Design the deck that carries a robot's electrics and takes the push of its wheel springs. Origin on the body axis, y rearward, all in mm.

M8 posts clamp it from below and above at (±150, ±125). Spring rods hang from M8 screws at (±184, ±58), where the springs push up with 89 N each at rest and 137 N at full bump.

On top: two drivers, M5 at x = ±77 and ±123, y = −36 and 72; a rail, M5 at (±127, 138); the main board, 160 by 100, M3 at (±75, 195 and 285) and (0, 207 and 273); small units, M3 at (−150.5 and −93.5, −76), (−105.5 and −54.5, −124), (149.8, −95.7) and (110.2, −74.3). Leads rise through grommets for 36 mm holes at (0, −120), (0, 0) and (0, 70).

Nobody can reach underneath afterwards. 150 a year.

With no access from below, every unit on top has to screw into the deck itself. That asks for a plate thick enough to tap: 5 mm gives an M5 screw six turns. I laser-cut it from aluminium 5052-H32 and leave it flat.

The springs load it hardest. Each pushes 67 mm from the line of the nearest posts, so the moment is 137 × 67 = 9.2 N·m. Counting only the outer 60 mm strip, less its 9 mm hole, the stress is 6 × 9,180/(51 × 5²) = 43 MPa, which is comfortable.

The main part is 400 by 310 mm, enough for posts, springs, drivers and rail. Only the main board is fixed further back, so a tail 176 mm wide runs out to y = 295 under it. Six windows between the fixings save about 0.28 kg. Posts and rods get 9 mm holes.

CAD program (build123d, mm):

```python
"""Middle deck."""

from build123d import *

CLEAR = {3: 3.4, 4: 4.5, 5: 5.5, 6: 6.6, 8: 9}  # ISO 273 medium
POSTS = [(x, y) for x in (150, -150) for y in (-125, 125)]
DECK_T = 5
DECK_W = 400
DECK_Y = (-150, 160)
DECK_TAIL = (176, 295)
DECK_WINDOWS = [((44, -72), (64, 44)), ((41, 20), (28, 110)), ((38, 232), (52, 90))]  # on each side: middle, size
GROMMET_D = 36
DECK_GROMMETS = [(0, 0), (0, 70), (0, -120)]
SPRING_X = 184
SPRING_Y = 58
MAIN_Y = 240
MAIN_HOLES = [(x, y) for x in (-75, 75) for y in (-45, 45)] + [(0, -33), (0, 33)]
DRIVER_X = 100
DRIVER_Y = 18
DRIVER_HOLES = (46, 108)
VOICE, VOICE_AT, RADIO, RADIO_AT, BOX_LUG = (50, 36, 18), (-122, -76), (44, 30, 16), (-80, -124), 7
RESISTOR_AT = (130, -85)
RESISTOR_HOLES = (39.7, 21.4)
RAIL_Y = 138
RAIL_SCREWS = 254


def grid(dx, dy):
    return [(x * dx / 2, y * dy / 2) for x in (1, -1) for y in (1, -1)]


SIDES = [Rot(0, 0, 0), Rot(0, 0, 180)]  # left, right
SPRING_SPOTS = [side * Pos(SPRING_X, s * SPRING_Y) for side in SIDES for s in (1, -1)]
DRIVER_SPOTS = [Pos(s * DRIVER_X + x, DRIVER_Y + y) for s in (1, -1) for x, y in grid(*DRIVER_HOLES)]
RAIL_SPOTS = [Pos(s * RAIL_SCREWS / 2, RAIL_Y) for s in (1, -1)]
MAIN_SPOTS = [Pos(x, MAIN_Y + y) for x, y in MAIN_HOLES]
BOX_SPOTS = [Pos(x + s * (size[0] + BOX_LUG) / 2, y) for (x, y), size in ((VOICE_AT, VOICE), (RADIO_AT, RADIO)) for s in (1, -1)]
RESISTOR_LUGS = grid(*RESISTOR_HOLES)[1:3]
BOX_SPOTS += [Pos(*RESISTOR_AT) * Pos(*at) for at in RESISTOR_LUGS]

with BuildPart() as deck:
    with BuildSketch():
        with Locations((0, sum(DECK_Y) / 2)):
            RectangleRounded(DECK_W, DECK_Y[1] - DECK_Y[0], 30)
        RectangleRounded(*DECK_TAIL, 10, align=(Align.CENTER, Align.MIN))
        with Locations(*DECK_GROMMETS):
            Circle(GROMMET_D / 2, mode=Mode.SUBTRACT)
        for (x, y), size in DECK_WINDOWS:
            with Locations((x, y), (-x, y)):
                RectangleRounded(*size, 8, mode=Mode.SUBTRACT)
    extrude(amount=DECK_T)
    with Locations(*POSTS, *SPRING_SPOTS):
        Hole(CLEAR[8] / 2)
    with Locations(*DRIVER_SPOTS, *RAIL_SPOTS):
        Hole(5 / 2)
    with Locations(*MAIN_SPOTS, *BOX_SPOTS):
        Hole(3 / 2)

result = deck.part
```
